We need an upright that joins a drone's deck frame to its rotor beam, six a year. It stands front left and, turned half round, rear right.

Datum: centre of its lower end; z up, y outboard, x away from midships.

- Below z = 0 is a foot tube, and above z = 225 mm a beam, both 25 mm wide. Flat plates lie flush on both: on the y faces below, with M3 screws at z 19 and 44, and on the x faces above, at z 181 and 206.
- A 12 mm square rail lies on the outboard face at z 97. Its M3 bolt clamps through a 6 mm spacer that bears on the post's inner wall.
- At the front, a crossbar with an M4 rivet nut meets the +x face at z 26.
- Three leads, up to 3.2 mm thick, enter the −x face through a 12 mm grommet at z 66, and leave outboard just under the beam.

The rotor pulls up with 64 N, 246 mm outboard. Expect spray.

The flush plates fix the width at 25 mm, and the leads want a hollow post. Square 6061-T6 tube with a 1.2 mm wall gives both, sawn to 225 mm and drilled in a jig.

The plates' screws pass through 3.4 mm holes in both walls. At the rail, the outboard wall has a 6.2 mm hole that lets the spacer through to the inner wall, so the bolt can't crush the tube. The crossbar's M4 screw sits inside the post: 4.5 mm in the +x wall, with an 8 mm hole opposite that passes its 7 mm head and the key.

The leads come in by a 12 mm hole and go out by a slot 44 × 14 mm, centred at z 193. On the slot's bare 1.2 mm edge, shaking leads would chafe through and short. So before they go in, the edge is deburred and lined all round with grommet strip for 1.2 mm sheet, some 104 mm of it; at about 2 mm a side, that still leaves a gap of 10 mm for the 3.2 mm leads. The slot, with two 3.4 mm holes in the wall opposite, is the weakest section. If the post alone took the rotor's whole moment, 64 × 246 = 15,700 N·mm, the stress there would be 15,700 / 530 = 30 MPa, far below the alloy's yield.

The model, in FreeCAD:

```python
"""Post left."""

import FreeCAD as App
import Part
from FreeCAD import Vector

M3_HOLE = 3.4
M4_HOLE = 4.5
DECK_Z = 100
TUBE, TUBE_WALL, TUBE_R = 25, 1.2, 0.5
POST_L = 225
GUSSET_NECK = 38
GUSSET_STEM_HOLES = (44, 69)
M4_ACCESS = 8
RAIL_Z = 222
RAIL_SPACER_D = 6
CROSSBAR = 20
LEAD_HOLE, LEAD_HOLE_Z, LEAD_SLOT_L, LEAD_SLOT_W, LEAD_SLOT_Z = 12, 191, 44, 14, 318  # a rotor's leads run up inside its post
POST_FOOT_Z = DECK_Z + TUBE
CROSSBAR_Z = DECK_Z + GUSSET_NECK + CROSSBAR / 2
CROSSBAR_SCREW_Z = CROSSBAR_Z + 3
X, Y, Z = Vector(1, 0, 0), Vector(0, 1, 0), Vector(0, 0, 1)


def drill(shape, holes):
    """Holes as (mouth, direction, diameter, depth)."""
    return shape.cut([Part.makeCylinder(d / 2, depth, mouth, way) for mouth, way, d, depth in holes])


def across(axis, size, spots, d):
    """Holes through both walls of a square tube."""
    return [(Vector(*spot) + axis * (size / 2), -axis, d, size) for spot in spots]


def stepped(middle, way, size, d, access):
    """A screw hole in the wall toward way, and a larger one opposite for the head or a spacer, so that the tube isn't crushed."""
    return [(Vector(*middle) + way * (s * size / 2), way * -s, hole, 5) for s, hole in ((1, d), (-1, access))]


STEM_HOLES = [z for h in GUSSET_STEM_HOLES for z in (h - TUBE, POST_L + TUBE - h)]


def square_tube(size, wall, length, holes):
    outer = Part.makeBox(size, size, length, Vector(-size / 2, -size / 2, 0))
    corners = [e for e in outer.Edges if abs(e.CenterOfMass.z - length / 2) < 1e-6]
    outer = outer.makeFillet(TUBE_R, corners)
    bore = size - 2 * wall
    inner = Part.makeBox(bore, bore, length + 2, Vector(-bore / 2, -bore / 2, -1))
    return drill(outer.cut(inner), holes)


def post_holes(outward):
    """Midships lies toward -x."""
    top_holes = [(0, 0, z) for z in STEM_HOLES[1::2]]
    return (across(Y, TUBE, [(0, 0, z) for z in STEM_HOLES[::2]], M3_HOLE) + across(X, TUBE, top_holes, M3_HOLE)
            + [(Vector(*at) - outward * (TUBE / 2), outward, M3_HOLE, 5) for at in top_holes]
            + stepped((0, 0, RAIL_Z - POST_FOOT_Z), -outward, TUBE, M3_HOLE, RAIL_SPACER_D + 0.2)
            + stepped((0, 0, CROSSBAR_SCREW_Z - POST_FOOT_Z), X, TUBE, M4_HOLE, M4_ACCESS)
            + [(Vector(-TUBE / 2, 0, LEAD_HOLE_Z - POST_FOOT_Z), X, LEAD_HOLE, 5)])


def lead_slot(outward):
    """Its edge is deburred and lined with grommet strip, which isn't drawn, so that the leads don't chafe."""
    middle = outward * (TUBE / 2) + Z * (LEAD_SLOT_Z - POST_FOOT_Z)
    side = X * (LEAD_SLOT_W / 2)
    rise = Z * ((LEAD_SLOT_L - LEAD_SLOT_W) / 2)
    tip = Z * (LEAD_SLOT_L / 2)
    a, b = middle - side - rise, middle + side - rise
    c, d = middle + side + rise, middle - side + rise
    return Part.Face(Part.Wire([
        Part.Arc(a, middle - tip, b).toShape(),
        Part.LineSegment(b, c).toShape(),
        Part.Arc(c, middle + tip, d).toShape(),
        Part.LineSegment(d, a).toShape(),
    ]))


outward = Y

tube = square_tube(TUBE, TUBE_WALL, POST_L, post_holes(outward))
tube = tube.cut(lead_slot(outward).extrude(outward * (-2 * TUBE_WALL)))

result = tube
Part.show(result)
```
